Design the seven push buttons for an outdoor instrument's keypad, preferably as one part. Datum: middle of the key row, on the underside of the 2 mm deck that the keys come up through.

The deck has openings 6.6 × 8.6 mm, long side along the row, at 0, ±12.8, ±25.6 and ±43. A thin label, flush with the deck's top, narrows them to 6.2 × 8.2. A circuit board lies parallel, its face 4.4 below the datum, with a switch 2.5 high under the middle of each opening. The board's three screw bosses, 5 mm across, stand 8.3 to one side of the row at 0 and ±34. On the other side two tabs, 8 mm long along the row, hang from the deck at ±22, their faces 3.2 from the middle of the row.

Keys must be easy to find with cold fingers, must not press a switch by themselves, and must not push their neighbours down. 2,000 sets a year.

Silicone stays soft in the cold, and one pressed mat replaces seven loose keys and their springs. The web is 0.8 thick and lies against the deck's underside. If it stopped 0.1 short of the tabs along its whole length, 3.1 from the middle of the row, it would miss the openings' edge by 0.2 and on that side neither bear on the deck nor keep rain out. It therefore runs on to 4.1 and is notched round the two tabs, 0.1 clear of them. That gives a lap of 0.8 over the openings' edges on the tabs' side and 1.8 on the bosses' side. Beside the tabs themselves there is no room for a lap: at each of the openings at ±25.6 a slit 0.1 wide and 4.8 long stays, through which rain can get in. Only tabs further from the row would let the web close it; whether to move them or accept the slit is for the lead engineer to choose. From the web the keys rise 3.3 mm, which leaves 1.3 standing above the deck for the finger. They measure 6 × 8 at the root and taper 2 degrees, so they pass the label's opening without rubbing.

Under each key a 2 mm pip reaches down to 0.2 above the switch. That gap takes up tolerance and keeps the switch free at rest.

Eight cross ribs stand on the board, one at each end and one between every two keys. They hold the web up against the deck, so a pressed key bends only its own piece of web; between close-set keys that is a strip 1.6 mm wide. The two end keys reach to ±47. An end rib 1.6 thick at ±48 would leave a strip only 0.2 wide there, so the keys' outer ends could hardly go down and the keys would tilt when pressed. The end ribs are therefore 1.2 thick and stand at ±49.2, which gives the end keys the same 1.6 and keeps the ribs on the board, whose ends lie at ±50. The mat is 100 long to reach over them. The mat is 9.2 wide and passes the screw bosses with 0.7 to spare.

The model, in FreeCAD:

```python
"""Keymat. The brief's datum lies at x = 49.3, y = 0, z = 109.5. The row runs along y, the keys point to +z and the board's screw bosses stand on the -x side."""

import math

import FreeCAD as App
import Part
from FreeCAD import Vector

WALL = 2
DRAFT = 1
DECK_Z = 111.5
KEY_X = 49.3
KEYS_Y = (-43, -25.6, -12.8, 0, 12.8, 25.6, 43)
KEY = (6, 8)
KEY_TOP = 112.8
KEY_BOARD = (15.4, 100, 1.6)
KEY_BOARD_Z = 103.5

web = DECK_Z - WALL
board_top = KEY_BOARD_Z + KEY_BOARD[2]


def key_outline(z, inset):
    radius = 1 - inset
    dx, dy = KEY[0] / 2 - 1, KEY[1] / 2 - 1
    centres = [(dx, dy), (-dx, dy), (-dx, -dy), (dx, -dy)]
    arcs = [
        Part.makeCircle(radius, Vector(KEY_X + x, y, z), Vector(0, 0, 1), 90 * i, 90 * (i + 1))
        for i, (x, y) in enumerate(centres)
    ]
    edges = []
    for i, arc in enumerate(arcs):
        following = arcs[(i + 1) % 4]
        start = arc.valueAt(arc.LastParameter)
        end = following.valueAt(following.FirstParameter)
        edges += [arc, Part.makeLine(start, end)]
    return Part.Wire(edges)


def rib_outline(y, z, width, inset):
    dx, dy = 6 / 2 - inset, width / 2 - inset
    x = KEY_X - 1
    return Part.makePolygon([
        Vector(x - dx, y - dy, z),
        Vector(x + dx, y - dy, z),
        Vector(x + dx, y + dy, z),
        Vector(x - dx, y + dy, z),
        Vector(x - dx, y - dy, z),
    ])


def make_rib(y, width):
    inset = (web - 0.8 - board_top) * math.tan(math.radians(DRAFT))
    foot = rib_outline(y, board_top, width, inset)
    root = rib_outline(y, web - 0.8, width, 0)
    return Part.makeLoft([foot, root], True, True)


mat_width = KEY[0] + 3.2
mat = Part.makeBox(mat_width, 100, 0.8, Vector(KEY_X - 0.5 - mat_width / 2, -50, web - 0.8))
upright = [e for e in mat.Edges if abs(e.tangentAt(e.FirstParameter).z) > 0.9]
mat = mat.makeFillet(0.5, upright)

# notches round the deck's two tabs, 0.1 clear of them
notches = [
    Part.makeBox(2, 8.2, 0.8, Vector(KEY_X + 4.1 - 1, y - 4.1, web - 0.8))
    for y in (-22, 22)
]

key_inset = (KEY_TOP - web) * math.tan(math.radians(2))
key = Part.makeLoft([key_outline(web, 0), key_outline(KEY_TOP, key_inset)], True, True)
keys = [key.translated(Vector(0, y, 0)) for y in KEYS_Y]

ribs = [make_rib(y, 1.6) for y in (-34, -19.2, -6.4, 6.4, 19.2, 34)]
# the end ribs are thinner, to leave the end keys 1.6 of free web and still stand on the board
ribs += [make_rib(y, 1.2) for y in (-49.2, 49.2)]

# pips over switches 2.5 high
pips = [
    Part.makeCylinder(2 / 2, web - 0.8 - (board_top + 2.7), Vector(KEY_X, y, board_top + 2.7))
    for y in KEYS_Y
]

result = mat.cut(notches).multiFuse(keys + ribs + pips).removeSplitter()
Part.show(result)
```
